- Holds a pair of thrust bearings down in the housing of an electric leg.
- Datum: the housing's top face. The bearings' outer rings are 32 mm in diameter and end 1 mm below it, in a bore of the same size. Only these rings may be touched: their bore is 25 mm, and the inner rings turn.
- A 16 mm screw passes through the middle.
- A polyurethane buffer, 36 mm across and 12 mm thick, is glued on top. It must meet the descending nut 18 mm above the datum.
- The housing has four clearance holes for M4 screws on a 46 mm circle. Their heads are below, since the nut and rod block the top.
- A sensor stands 42.5 mm from the axis; stay within 38 mm.
- Pull on the bearings: 3.85 kN at peak.
- 240 a year.

The buffer fixes the top face at 6 mm above the housing, so the flange has to be thin and hard enough to thread. I turn it from C45 and zinc plate it. The flange is 58 mm across, and the four M4 threads go right through it. At peak pull each screw carries 3.85 / 4 = 0.96 kN, about 110 MPa in an M4.

A spigot of 31.9 mm reaches 1 mm into the bore and presses the outer rings. The 26 mm hole keeps it clear of the inner rings and the screw.

The flange's underside is relieved by 0.8 mm to keep it off the housing, so that all the screws' clamp goes into the bearings. Bearings of this size, made for pairing, may each be 0.25 mm narrow, so the pair can end 2 x 0.25 = 0.5 mm low. With a relief of only 0.2 mm the flange would then land and leave the rings up to 0.3 mm loose. The remaining 0.8 - 0.5 = 0.3 mm is for errors in the bore's depth and the spigot's length. The relief leaves the flange 5.2 mm thick.

The part in CadQuery (millimetres):

```python
"""Bearing retainer."""

import cadquery as cq

LEAD_IN = 0.5
SPIGOT_H = 3
BODY_Z = 329
THRUST_Z = 311
THRUST_D = 32
THRUST_W = 20
THRUST_SHOULDER = 26
RETAINER_D, RETAINER_T, RETAINER_PCD, RETAINER_NIP = 58, 6, 46, 0.8  # it stands off the housing, so that it presses the outer rings even of a pair that is 0.5 narrow

RETAINER_Z = BODY_Z + SPIGOT_H

spigot, foot = THRUST_D - 0.1, THRUST_Z + THRUST_W - RETAINER_Z

result = (
    cq.Workplane("XZ")
    .polyline([
        (THRUST_SHOULDER / 2, foot),
        (spigot / 2 - 0.3, foot),
        (spigot / 2, foot + 0.3),
        (spigot / 2, RETAINER_NIP),
        (RETAINER_D / 2, RETAINER_NIP),
        (RETAINER_D / 2, RETAINER_T - LEAD_IN),
        (RETAINER_D / 2 - LEAD_IN, RETAINER_T),
        (THRUST_SHOULDER / 2, RETAINER_T),
    ])
    .close()
    .revolve(360, (0, 0, 0), (0, 1, 0))
    .copyWorkplane(cq.Workplane("XY", origin=(0, 0, RETAINER_T)))
    .polarArray(RETAINER_PCD / 2, 45, 360, 4)
    .circle(4 / 2)
    .cutBlind(-RETAINER_T)
)
```
